Inside a soft reel knob we need a stiff core that carries two bearings. Datum: the knob's outer end; heights run towards the crank arm.

- Bearings: 7 mm outside, 2.5 mm wide, at 7.8 to 10.3 and 31.0 to 33.5. They go in and out by hand, one from each end. Touch only the outer rings, which are 6.2 mm inside.
- Shaft: 4 mm up to 33.7, then 6.5 mm. A fixed washer faces the knob at 40.7.
- A 5 mm screw head fills 5.6 to 7.7, and a cap's spigot ends at 5.4.
- The soft grip is moulded over the core up to 39.6. It is at least 13.4 mm thick and about 25.6 mm wide near 9, narrowing to 15.8 mm at 30. It needs 1.5 mm of skin and must never turn on the core. The core must not turn in the grip's mould either.

Fingers pull with up to 100 N at 16. Wet use; 30,000 a year.

The bearings must sit in line and a set distance apart, so I mould the core to size over two interlocking pins. PBT with 30 % glass is stiff and takes up little water.

The body is a 10 mm tube from 5.4 to 40.4, which stops 0.3 mm short of the washer. The bearing seats are 7.05 mm for a hand fit and have no draft. Their shoulders are 20.7 mm apart and 6.2 mm inside, so they touch only the outer rings. Between them the bore tapers to 6.0 mm at the middle, where the pins meet. The entry on the arm side tapers from 7.3 mm to the seat and stays about 0.3 mm clear of the thick shaft.

Two wings 3.4 mm thick spread to 21 mm and stiffen the paddle where the fingers press. A 2 mm hole through each lets the grip lock through it.

A slot 2 mm wide and 1.5 mm deep in the outer end keys the core on its mandrel. At the arm end the tube swells to 11.4 mm, and the grip finishes where it tapers in again.

The model, in CadQuery:

```python
"""Knob core."""

import cadquery as cq

SEAT_Z = 68.3                       # the arm's seat above the knob's end
DROP = 27                           # from that seat to the arm's knob face
SLIP = 0.05
KNOB_WASHER = (5.4, 10, 0.6)
SHIM, SHIMS = (4.4, 5.4, 0.1), 2    # one to five are fitted, to leave the knob 0.05 to 0.2 of end play
SHAFT_L = 26
SHOULDER_H = 7
BEARING_D, BEARING_W, END_PLAY = 7, 2.5, 0.1
FACE_Z = SEAT_Z - DROP
JOURNAL_Z = FACE_Z - KNOB_WASHER[2] - SHOULDER_H
SHAFT_END_Z = JOURNAL_Z - SHAFT_L
INNER_BEARING_Z = JOURNAL_Z - SHIMS * SHIM[2] - BEARING_W
OUTER_BEARING_Z = SHAFT_END_Z + END_PLAY
CORE_TOP, GRIP_TOP, CORE_END = 40.4, 39.6, 5.4
NECK_D = 11.4
CORE_D, ENTRY_D, WAIST_D = 10, 7.3, (6.2, 6)
WAIST_Z = (INNER_BEARING_Z + OUTER_BEARING_Z + BEARING_W) / 2
SLOT_W, SLOT_H = 2, 1.5             # keys the core on the mandrel while the grip is moulded
WING = [(4, 27), (10.5, 12), (10.5, CORE_END), (4, CORE_END)]   # (x, z)
WING_T, WING_R, WING_BLEND = 3.4, 3, 0.8
KEY_D, KEY_AT = 2, (7.5, 9.5)
SOCKET_D = 8.4
RING_SEAT_R = (BEARING_D + SLIP) / 2            # the bearings slip in and out by hand


def turned(outline):
    """An outline of (radius, z), closed to the axis and revolved about z."""
    ends = [(0, outline[-1][1]), (0, outline[0][1])]
    return cq.Workplane("XZ").polyline(outline + ends).close().revolve(360, (0, 0, 0), (0, 1, 0))


def core_body():
    """The knob core's outside: a tube with two wings, whose holes key the grip."""
    tube = turned([(CORE_D / 2, CORE_END), (CORE_D / 2, GRIP_TOP - 3), (NECK_D / 2, GRIP_TOP - 1),
                   (NECK_D / 2, GRIP_TOP), (CORE_D / 2, CORE_TOP)])
    outline = (
        cq.Sketch()
        .polygon(WING[::-1] + [WING[-1]])
        .vertices(">X").fillet(WING_R)
        .reset()
        .push([KEY_AT]).circle(KEY_D / 2, mode="s")
        .reset()
    )
    wing = cq.Workplane("XZ").placeSketch(outline).extrude(WING_T / 2, both=True)
    # the upright edges where the wings meet the tube
    return (
        tube.union(wing).union(wing.mirror("YZ"))
        .edges("|Z")
        .filter(lambda e: abs(e.Center().x) < CORE_D / 2 and abs(abs(e.Center().y) - WING_T / 2) < 0.01)
        .fillet(WING_BLEND)
    )


def core_bore():
    """The core's bore from each end to the middle of its waist: entry, bearing seat and shoulder, and the slot at the cap end."""
    def half(end, seat, shoulder):
        return turned([(ENTRY_D / 2, end), (RING_SEAT_R, seat), (RING_SEAT_R, shoulder), (WAIST_D[0] / 2, shoulder), (WAIST_D[1] / 2, WAIST_Z)])
    slot = (
        cq.Workplane("XY", origin=(0, 0, CORE_END))
        .placeSketch(cq.Sketch().circle(SOCKET_D / 2).rect(CORE_D, SLOT_W, mode="i"))
        .extrude(SLOT_H)
    )
    from_end = half(CORE_END, OUTER_BEARING_Z, OUTER_BEARING_Z + BEARING_W).union(slot)
    return [from_end, half(CORE_TOP, INNER_BEARING_Z + BEARING_W, INNER_BEARING_Z)]


result = core_body()
for bore in core_bore():
    result = result.cut(bore)
```
